On the underarm roll of a patient lifter, a removable fabric cover has a gap just below the steel strap that holds the roll. With the strap's middle as datum, the strap ends 27 mm down; the gap is 46 mm wide between the seams of the side panels, and at its middle it reaches about 40 mm down. The covered roll has a radius of some 43 mm here. Needed is a piece that closes the gap and opens by hand before washing. It sees disinfectant and the rub of sleeves. Each lifter has two, which makes 1,000 a year.

A piece that must be opened by hand is best laid over the gap instead of sewn in all round. This one is a short band of the same 1 mm coated fabric, stitched to the right half of the panel below the gap and shut by hook and loop.

It is 60 mm wide seen from the front, so it passes the side panels' seams by 7 mm at each end and has cover to grip there. It runs from 27 to 47 mm below the strap's middle, which makes it 20 mm high. The upper edge meets the strap's lower edge, and the lower one laps the panel below the gap by about 7 mm. Its form follows the outside of the cover, so it lies on top as a second layer.

The strap sets the height of the upper edge. A band only 15 mm high, from 32 mm down, would leave a slit below the strap, 5 mm high and over 40 mm wide, where disinfectant gets at the roll's foam.

The model, in build123d:

```python
"""Roll band. y runs up, from 0 at the strap's middle; the upright part of the roll has its middle line at x = 53.5, z = -45."""

import math
from functools import cache
from build123d import *

CLOTH = 1  # the cushions' covers, of coated fabric
ROLL_X, ROLL_Z, ROLL_TOP, ROLL_ELBOW, ROLL_ANGLE, ROLL_L, ROLL_BEND = 53.5, -45, 60, -70, 67, 312, 64
ROLL_R = (35, 41, 52)  # at the top, at the elbow, along the bar
ROLL_EDGE = 3
BAND = (30, -47, -27)  # half its width, from y, to y; it ends at the strap's lower edge


def polar(r, angle, about=(0, 0)):
    return about[0] + r * math.cos(math.radians(angle)), about[1] + r * math.sin(math.radians(angle))


def tan(angle):
    return math.tan(math.radians(angle))


def panel(cover, x=(-400, 400), y=(-400, 400), z=(-400, 400), tilt=0):
    """The panel of a cushion's cover that lies between these seams, which may be tilted about x."""
    with BuildPart() as piece:
        add(cover)
        with Locations(Rot(tilt, 0, 0) * Pos(x[0], y[0], z[0])):
            Box(x[1] - x[0], y[1] - y[0], z[1] - z[0], align=Align.MIN, mode=Mode.INTERSECT)
    return piece.part


@cache
def cloth(body):
    with BuildPart() as cover:
        add(body(0))
        add(body(CLOTH), mode=Mode.SUBTRACT)
    return cover.part


def elbow(top, length):
    """The middle line of a core or roll, in the plane x = 0."""
    return [(0, top, ROLL_Z), (0, ROLL_ELBOW, ROLL_Z), (0, *polar(length, 180 + ROLL_ANGLE, (ROLL_ELBOW, ROLL_Z)))]


@cache
def roll_path():
    with BuildLine() as line:
        FilletPolyline(*((ROLL_X, y, z) for _, y, z in elbow(ROLL_TOP - CLOTH, ROLL_L - CLOTH)), radius=ROLL_BEND)
    return line.wire()


@cache
def roll_body(inset):
    top, knee, bar = (r - inset for r in ROLL_R)
    path, upright = roll_path(), ROLL_TOP - CLOTH - ROLL_ELBOW - ROLL_BEND * tan(ROLL_ANGLE / 2)
    bend, end = ROLL_BEND * math.radians(ROLL_ANGLE), max(inset, 0)
    ring = lambda s, r: Face(Wire.make_circle(r, Plane(path @ (s / path.length), x_dir=(1, 0, 0), z_dir=path % (s / path.length))))
    swell = lambda f: knee + (bar - knee) * math.sin(f * math.pi / 2)
    with BuildPart() as roll:
        loft([ring(end, top), ring(upright, knee)], ruled=True)
        loft([ring(upright + bend * k / 6, swell(k / 6)) for k in range(7)])
        loft([ring(upright + bend, bar), ring(path.length - end, bar)], ruled=True)
        fillet(roll.faces().filter_by(GeomType.PLANE).edges(), ROLL_EDGE - inset)
    return roll.part


def over_roll(inset):
    return roll_body(inset - CLOTH)


half, *y = BAND

result = panel(cloth(over_roll), x=(ROLL_X - half, ROLL_X + half), y=y, z=(ROLL_Z, 400))
```
